- Two of these posts stand in the left side of a floor-standing steriliser's frame and help to carry its pressure vessel. 1,200 are needed a year.
- Datum: top face of the base plate, and the post's upright axis.
- Foot: stands on a 5 mm mild steel base plate.
- Top: a 6 mm steel cap sits 690 mm up. An M6 screw on the axis ends 4 mm below the cap's underside.
- Outer side: ears of the electrical chassis lie on a plane 12.5 mm from the axis. Their 9 × 5 mm slots are centred on the post, 285 and 585 mm up, for 4.2 mm tapping screws.
- Room: a wall of the chassis passes 15.5 mm from the axis on one side.
- Load: at most 750 N downward, if an uneven floor leaves two posts carrying. Allow 60 N sideways at the cap's top when the machine is pushed.
- Surroundings: dry, inside the cabinet.

Pushing the machine loads this post far more than the vessel's weight does. I take 25 mm square tube with a 2 mm wall. The 750 N gives 750 / 177 mm² = 4 MPa. The sideways 60 N, 696 mm above the foot, gives 42 N·m / 1,230 mm³ = 34 MPa, and the top moves about 2 mm.

S235 tube is a stock section that welds readily to the base plate and the cap. It is sawn square to 690 mm, so the only other cutting is two holes.

The tube's flat outer face lies 12.5 mm from the axis, where the chassis ears need it, and its side stays 3 mm clear of the chassis wall. Two 3.4 mm holes, 285 and 585 mm up, go through that outer wall only, and the 4.2 mm tapping screws cut their thread there. The hollow middle leaves room for the end of the M6 screw. The post is painted grey with the frame.

The model, in FreeCAD:

```python
"""Left leg."""

import FreeCAD as App
import Part
from FreeCAD import Vector

FLOOR = 85
PLATE_Z = 787
PLATE = 6
LEG = 25
LEG_WALL = 2
LEG_L = PLATE_Z - 2 * PLATE - FLOOR
CHASSIS_Z = 520
CHASSIS_SCREWS = (CHASSIS_Z - 150, CHASSIS_Z + 150)
Y = Vector(0, 1, 0)


def rounded_bar(width, radius):
    """A square bar of the leg's length, centred on z, with rounded long edges."""
    bar = Part.makeBox(width, width, LEG_L, Vector(-width / 2, -width / 2, 0))
    return bar.makeFillet(radius, [e for e in bar.Edges if e.BoundBox.ZLength > LEG_L / 2])


drilled = True

leg = rounded_bar(LEG, 3).cut(rounded_bar(LEG - 2 * LEG_WALL, 1))
if drilled:
    for z in CHASSIS_SCREWS:
        start = Vector(0, LEG / 2 - 2 * LEG_WALL, z - FLOOR)
        leg = leg.cut(Part.makeCylinder(1.7, 2 * LEG_WALL, start, Y))

result = leg
Part.show(result)
```
